Our robot's front bumper floats on its chassis and slides 10 mm rearward when it touches something. It hangs on four identical sliders; please design them. That makes 6,000 a year.

The datum is the top face of the chassis plate, which is 3 mm thick, powder-coated steel. Its slots are 8.6 mm wide. Above each slot, 5 mm over the datum, is the flat seat that the slider carries. A 5.5 mm tapping screw comes up from below into the bumper and is driven tight; its head is 10.4 mm across. Even so, the bumper must move freely.

When the robot pushes against a wall with all its torque, the slot's end presses on a slider with about 190 N. The place is wet and gritty, and nobody will grease it.

A tight screw and a free slide only go together if the slider itself takes the clamping. So it is a stepped sleeve. A head 14 mm across and 5 mm high lies on the plate, and a neck 8 mm across runs down through the slot. The neck is 4 mm long in a 3 mm plate, so the screw's head pulls up against the neck and leaves 1 mm of play under the chassis.

Brass suits that: it slides on steel without grease, doesn't rust, and doesn't creep under the screw as a plastic would, which would eat up the play. The 190 N on 8 × 3 mm of neck is 8 MPa.

The bore is 5.8 mm for the screw. The neck has 0.3 mm of side play each way, and a 0.3 mm chamfer at its foot leads it into the slot. It is turned from bar in one chucking, so head, neck and bore are concentric.

The part in CadQuery (millimetres):

```python
"""Bumper slider. Its head lies on the chassis, its neck runs in a slot, and the screw's head keeps it there."""

import cadquery as cq

PLATE = 3
FLOOR_Z = 149  # top of the chassis
UNDER_Z = FLOOR_Z - PLATE
SLIDER = (14, 8)
SLIDER_Z = (UNDER_Z - 1, FLOOR_Z + 5)

CLEAR = {3: 3.4, 4: 4.5, 4.2: 4.5, 5: 5.5, 5.5: 5.8, 6: 6.6}

(head, neck), (low, high), bore = (d / 2 for d in SLIDER), (z - FLOOR_Z for z in SLIDER_Z), CLEAR[5.5] / 2
slider = (
    cq.Workplane("XZ")
    .polyline([(bore, low), (neck - 0.3, low), (neck, low + 0.3), (neck, 0), (head, 0), (head, high), (bore, high)])
    .close()
    .revolve(360, (0, 0, 0), (0, 1, 0))
)

result = slider
```
